Under the tail of the quadcopter hangs a buzzer that helps the pilot find a lost craft. It needs a cover that also works as the rear landing pad.

Datum: midway between two M2 screws at x = ±9.5, on the flat underside of the main plate; y aft, mm. The screws come from below into standoffs. The buzzer is 12 wide, 14 long and 5.8 high, taped to the plate with its centre at y −8. It sounds downward, through a hole 2 across in the middle of its underside. Its wires go up through the plate.

The craft comes down on grass and gravel, moving forward or back, with up to 31 N on this part. At the front it rests on a pad 10 below the plate's underside, so stay above that level. 1,500 a year.

Cover and landing pad are one TPU moulding: it takes knocks without cracking, and the volume carries a simple mould.

The pocket is 0.3 mm larger than the buzzer on every side and 6.1 mm deep. The floor is 1.2 mm thick and the walls 1.2 to 1.5 mm, with about 1 mm left where the floor's front and rear edges turn up. So the part hangs 7.3 mm below the plate, above the front pad's level. Four slots, 8 × 1.2 mm, let the sound out through the floor. As a set they sit 1.4 mm forward of the buzzer's centre, so that the third from the front lies under its hole. Centred on the buzzer, they would leave the hole facing the 1.6 mm bar between the middle two, only 0.3 mm away, which would muffle it. Under the full landing load the floor may sag through its 0.3 mm gap and rest on the buzzer; I accept that and would test it.

Behind the pocket the underside slopes up as a heel, so it rides over stones when the craft drifts backward. Two pockets from above core the heel out, so that it sinks less as it cools. About 3 mm is still left below and behind them, against 1.2 mm in the floor, so shallow sinks may show there; a landing pad can bear them.

Ears 1.6 mm thick reach out to the two screws, which hold the part flat against the plate. The side walls and pockets have 1° of draft.

The model, in FreeCAD:

```python
"""Buzzer holder. Its origin lies between the tail screws, under the main plate."""

import FreeCAD as App
import Part
from FreeCAD import Vector
import math

SIDES = (1, -1)
M2_CLEAR = 2.2
TAIL_POST = (9.5, 34)
DRAFT = 1
POCKET_PLAY = 0.3
EAR_T = 1.6
TAIL_SLEEVE_D = 5.6
BUZZER_W, BUZZER_L, BUZZER_H, BUZZER_Y = 12, 14, 5.8, 26
BUZZER_SHELL = [(-16.8, 0), (-16.6, -7.3), (-1, -7.3), (4.5, -5), (7.5, -2.5), (7.5, 0)]


def both(*points):
    """The points with their mirror images across the centre line."""
    return [(side * x, y) for x, y in points for side in SIDES]


def profile(points):
    """A straight-sided face."""
    return Part.Face(Part.makePolygon(points + points[:1]))


def drafted(half, depth):
    """The section of a block that hangs from z = 0, with draft on both sides."""
    foot = half - depth * math.tan(math.radians(DRAFT))
    return [(half, 0), (-half, 0), (-foot, -depth), (foot, -depth)]


def rounded_rectangle(centre, width, length, radius):
    """A horizontal rectangular wire with round corners."""
    a, b = width / 2 - radius, length / 2 - radius
    arcs = [
        Part.makeCircle(radius, centre + Vector(x, y, 0), Vector(0, 0, 1), start, start + 90)
        for x, y, start in [(a, b, 0), (-a, b, 90), (-a, -b, 180), (a, -b, 270)]
    ]
    edges = []
    for arc, following in zip(arcs, arcs[1:] + arcs[:1]):
        edges += [arc, Part.makeLine(arc.Vertexes[-1].Point, following.Vertexes[0].Point)]
    return Part.Wire(edges)


def pocket(x, y, width, length, radius, depth):
    """A rounded block that hangs from z = 0 and narrows downwards by the draft."""
    inset = depth * math.tan(math.radians(DRAFT))
    top = rounded_rectangle(Vector(x, y, 0), width, length, radius)
    floor = rounded_rectangle(Vector(x, y, -depth), width - 2 * inset, length - 2 * inset, radius - inset)
    return Part.makeLoft([top, floor], True, True)


y, half = BUZZER_Y - TAIL_POST[1], BUZZER_W / 2 + POCKET_PLAY + 1.2

# the shell, with its edges across the part rounded
holder = profile([Vector(-half, py, pz) for py, pz in BUZZER_SHELL]).extrude(Vector(2 * half, 0, 0))
across = [e for e in holder.Edges if abs(e.CenterOfMass.x) < 1e-4]
holder = holder.makeFillet(2, [e for e in across if e.CenterOfMass.z < -3])
across = [e for e in holder.Edges if abs(e.CenterOfMass.x) < 1e-4 and e.BoundBox.XLength > half]
holder = holder.makeFillet(0.2, [e for e in across if e.CenterOfMass.z > -3])

block = profile([Vector(px, -2 * BUZZER_L, pz) for px, pz in drafted(half, 2 * BUZZER_H)])
holder = holder.common(block.extrude(Vector(0, 4 * BUZZER_L, 0)))

# the ears with their screw holes
x, r = TAIL_POST[0], TAIL_SLEEVE_D / 2
slot = Part.Wire([
    Part.makeLine(Vector(-x, -r, 0), Vector(x, -r, 0)),
    Part.Arc(Vector(x, -r, 0), Vector(x + r, 0, 0), Vector(x, r, 0)).toShape(),
    Part.makeLine(Vector(x, r, 0), Vector(-x, r, 0)),
    Part.Arc(Vector(-x, r, 0), Vector(-x - r, 0, 0), Vector(-x, -r, 0)).toShape(),
])
ears = Part.Face(slot).extrude(Vector(0, 0, -EAR_T))
for px, py in both((TAIL_POST[0], 0)):
    ears = ears.cut(Part.makeCylinder(M2_CLEAR / 2, EAR_T + 2, Vector(px, py, -EAR_T - 1)))
holder = holder.fuse(ears).removeSplitter()

# the pocket
holder = holder.cut(
    pocket(0, y, BUZZER_W + 2 * POCKET_PLAY, BUZZER_L + 2 * POCKET_PLAY, POCKET_PLAY, BUZZER_H + POCKET_PLAY)
)

# the heel is cored out
for px, py in both((6.6 / 2, 2.6)):
    holder = holder.cut(pocket(px, py, 5.2, 3.6, 0.6, 3.5))

# sound slots, the third from the front under the buzzer's hole
for i in range(4):
    slot_y = y - 1.4 + (i - 1.5) * 2.8
    holder = holder.cut(Part.makeBox(8, 1.2, 2 * BUZZER_H, Vector(-4, slot_y - 0.6, -2 * BUZZER_H)))

result = holder.removeSplitter()
Part.show(result)
```
